This housing surrounds the disc of a vacuum pump's inlet check valve and holds the soft ring that the disc shuts against. Heights count from its lower joint: a 121.85 mm spigot, 3 mm high, enters from below; a 96 mm disc moves inside, with its face between 24.5 and 44.5 mm; the PTFE ring, 86 mm inside, 100 mm outside and 4 mm thick, has its lower face at 46 mm, with a lip 1.5 mm high under its inner edge that meets the disc, and snaps in by a 0.6 mm barb in its upper 2 mm. Above, a flange with a 110 mm opening closes the stack and leads to a pipe of 102 mm bore; O-rings 136 mm in mean diameter, grooved into both neighbours, seal the joints, and eight M16 studs on a 175 mm circle pass outside. The height may be up to 65 mm; solvent vapour under full vacuum passes through, and 50 are made yearly.

Everything here is round, so it is turned from 316 hollow bar, which the solvents leave alone. The outside is 156 mm: wide enough for flat lands under both O-rings, and 1.5 mm inside the studs.

The lower room is 122 mm in bore. It centres on the spigot and leaves the disc 13 mm all round. At 46 mm it steps in to a 100 mm recess, 4 mm deep, with a 101.6 mm groove for the barb. The disc presses the ring upward, so the recess has a solid floor there and the barb only has to carry the ring's own weight. The recess and the lower face are cut in one chucking, which keeps the seat square to the disc's guide.

Above the ring, the 86 mm passage opens in a cone to 102 mm, and the body ends at 58 mm. A waist 7 mm deep takes off nearly a kilogram and leaves a 10 mm wall.

CAD program (OpenSCAD, mm):

```openscad
// Check body.

$fn = 240;

EDGE = 0.5;
INLET_BORE = 102;
CHECK_H = 58;
CHECK_D = 156;
CHECK_RIM = 10;
CHECK_WAIST = [7, 2, 4];  // the waist's depth, the slant of its flanks, and its corners
CHECK_ROOM_D = 122;
CHECK_SEAT_D = 86;
CHECK_SEAT_Z = 46;
SOFT_SEAT_D = 100;
SOFT_SEAT_T = 4;
SOFT_SEAT_BARB = [2, 0.6];
BARB_PLAY = 0.2;

function xy(p) = [p[0], p[1]];
function unit(v) = v / norm(v);

// The arc of radius r that rounds corner p between its neighbours a and b.
function arc(a, p, b, r) =
    let (u = unit(a - p), v = unit(b - p),
         half = acos(u * v) / 2,
         centre = p + unit(u + v) * r / sin(half),
         start = p + u * r / tan(half) - centre,
         from = atan2(start[1], start[0]),
         sweep = sign(cross(v, u)) * (180 - 2 * half),
         steps = ceil($fn * abs(sweep) / 360))
    [for (i = [0 : steps]) centre + r * [cos(from + sweep * i / steps), sin(from + sweep * i / steps)]];

// A polygon; a third number rounds that corner.
module outline(corners) {
    n = len(corners);
    polygon([for (i = [0 : n - 1])
        each len(corners[i]) == 3
            ? arc(xy(corners[(i + n - 1) % n]), xy(corners[i]), xy(corners[(i + 1) % n]), corners[i][2])
            : [corners[i]]]);
}

// A profile in r and z, revolved about z.
module turned(corners) {
    rotate_extrude() outline(corners);
}

SOFT_SEAT_GROOVE_D = SOFT_SEAT_D + 2 * (SOFT_SEAT_BARB[1] + BARB_PLAY);

rim = CHECK_D / 2;
deep = CHECK_WAIST[0];
slant = CHECK_WAIST[1];
corner = CHECK_WAIST[2];
floor_z = CHECK_SEAT_Z + SOFT_SEAT_T;
groove_z = floor_z - SOFT_SEAT_BARB[0];
land = CHECK_RIM - EDGE;
bevel = EDGE / (1 - slant / deep);  // the waist's lips are broken at 45 degrees

turned([
    // foot, chamfered inside and out
    [CHECK_ROOM_D / 2, EDGE],
    [CHECK_ROOM_D / 2 + EDGE, 0],
    [rim - EDGE, 0],
    [rim, EDGE],
    // waist
    [rim, land],
    [rim - bevel, land + bevel],
    [rim - deep, CHECK_RIM + slant, corner],
    [rim - deep, CHECK_H - CHECK_RIM - slant, corner],
    [rim - bevel, CHECK_H - land - bevel],
    [rim, CHECK_H - land],
    // top, chamfered outside
    [rim, CHECK_H - EDGE],
    [rim - EDGE, CHECK_H],
    // inlet
    [INLET_BORE / 2, CHECK_H],
    [CHECK_SEAT_D / 2, floor_z + 3],
    [CHECK_SEAT_D / 2, floor_z],
    // soft seat's pocket, with the groove for its barb
    [SOFT_SEAT_GROOVE_D / 2, floor_z],
    [SOFT_SEAT_GROOVE_D / 2, groove_z],
    [SOFT_SEAT_D / 2, groove_z],
    [SOFT_SEAT_D / 2, CHECK_SEAT_Z + EDGE],
    [SOFT_SEAT_D / 2 + EDGE, CHECK_SEAT_Z],
    // room
    [CHECK_ROOM_D / 2, CHECK_SEAT_Z, 3]
]);
```
